- Fender for the port shoulder of a small survey boat: it meets jetty edges and floating wood before the hull does.
- Datum: the front screw hole, on the top face of the plate that carries the fender; x aft along the line of holes, y outboard, z up.
- Plate: 4 mm thick, edge at y = 9. Two M6 nylon screws at x = 0 and 85, each tightened to about 350 N.
- The hull's side reaches y = 21 at z = −36 to −46 and falls away below.
- Water surface: z = −101. Cover from above the hull's rim to below the water.
- Load: the boat lifted by the fender's outermost line, 50 N up at x = 25.
- Outdoors, wet, knocked often. 10 a year.

The fender has to reach out past the hull and then hang down to the water, so it is a bent shell 4 mm thick: a flange on the plate, a sloping shoulder, and a skirt. The knuckle between the last two lies at y = 49, z = −26. The skirt leans in 15° and ends 20 mm under water.

Lifting at the knuckle pries the flange about its inner edge, 16 mm behind the screws. The pull is 50 × (49 + 16) / 16 = 203 N over both, below their preload. A narrower flange would raise it.

PETG takes knocks without shattering. The part is printed with the skirt's outer face on the bed. Shoulder and flange then rise at 67° and 75°, so neither needs support. A blend fills the inside of the knuckle, 17 mm along the shoulder and 12 mm down the skirt, and thickens the bend. Two slanted slots pass through the skirt.

CAD program (CadQuery, mm):

```python
"""Port side guard, drawn as it is printed: the skirt's outer face lies on z = 0 and y runs down the skirt.

The origin is the fore end of the knuckle, which the brief's datum puts at x = -33, y = 49, z = -26."""

import math
import cadquery as cq

CLEAR = {3: 3.4, 4: 4.5, 6: 6.6}
KNUCKLE_Z, GUARD_TOP = 210, 240
GUARD_T = 4
GUARD_DROP, FLANGE_W = 98, 27  # the lower edge is under water
GUARD_SCREW_END = 15
KNUCKLE_BLEND, SLOT_END_R = (17, 12), 2.4  # the blend inside the knuckle ends so far along the shoulder and the skirt
SIDE_GUARD = dict(knuckle=(113, 149), heading=9, length=115, lean=15, inset=38, sweep=18, screws_in=(11, 11), slots_at=60, slots_way=-1)
GUARD_SLOTS = [
    [(-14.5, 35), (6, 51), (6, 58.5), (-9.5, 46), (-9.5, 90), (-14.5, 90)],
    [(14, 24), (14, 90), (9, 83), (-6, 71.5), (-6, 64.5), (9, 76), (9, 24)],
]


def upright(guard):
    """A guard is drawn lying on its slotted face; in this plane x runs along its knuckle, y inboard and z up."""
    lean = math.radians(guard["lean"])
    return cq.Plane(origin=(0, 0, 0), xDir=(1, 0, 0), normal=(0, -math.cos(lean), math.sin(lean)))


def flange_holes(guard):
    return [(guard["sweep"] + along, guard["inset"] + inboard) for along, inboard in zip((GUARD_SCREW_END, guard["length"] - GUARD_SCREW_END), guard["screws_in"])]


guard = SIDE_GUARD

length, inset, sweep, rise = guard["length"], guard["inset"], guard["sweep"], GUARD_TOP - KNUCKLE_Z
slant, frame = math.hypot(inset, rise), upright(guard)

shoulder_plane = frame.rotated((math.degrees(math.atan2(rise, inset)), 0, 0))
shoulder_outline = [(0, 0), (length, 0), (length + sweep, slant), (sweep, slant)]  # it sweeps aft
shoulder = cq.Workplane(shoulder_plane).polyline(shoulder_outline).close().extrude(-GUARD_T)

on_shoulder = shoulder_plane.toWorldCoords((0, KNUCKLE_BLEND[0], -GUARD_T / 2))
blend = (
    cq.Workplane("YZ", origin=(length / 2, 0, 0))
    .polyline([(GUARD_T / 2, GUARD_T / 2), (KNUCKLE_BLEND[1], GUARD_T / 2), (on_shoulder.y, on_shoulder.z)])
    .close()
    .extrude((length + sweep) / 2, both=True)
    .intersect(cq.Workplane(shoulder_plane).polyline(shoulder_outline).close().extrude(-KNUCKLE_BLEND[1]))
)

flange = (
    cq.Workplane(frame)
    .workplane(offset=rise)
    .moveTo(sweep + length / 2, inset + FLANGE_W / 2)
    .rect(length, FLANGE_W)
    .pushPoints(flange_holes(guard))
    .circle(CLEAR[6] / 2)
    .extrude(-GUARD_T)
)

fore_slot, aft_slot = [
    cq.Workplane("XY")
    .polyline([(guard["slots_at"] + guard["slots_way"] * x, y) for x, y in slot])
    .close()
    .extrude(GUARD_T)
    for slot in reversed(GUARD_SLOTS)
]
fore_slot = fore_slot.edges("|Z and <Y").fillet(SLOT_END_R)

skirt = (
    cq.Workplane("XY")
    .rect(length, GUARD_DROP, centered=False)
    .extrude(GUARD_T)
    .edges("|Z and >Y")
    .fillet(GUARD_T)
    .cut(fore_slot)
    .cut(aft_slot)
)

result = shoulder.union(blend).union(flange).union(skirt)
```
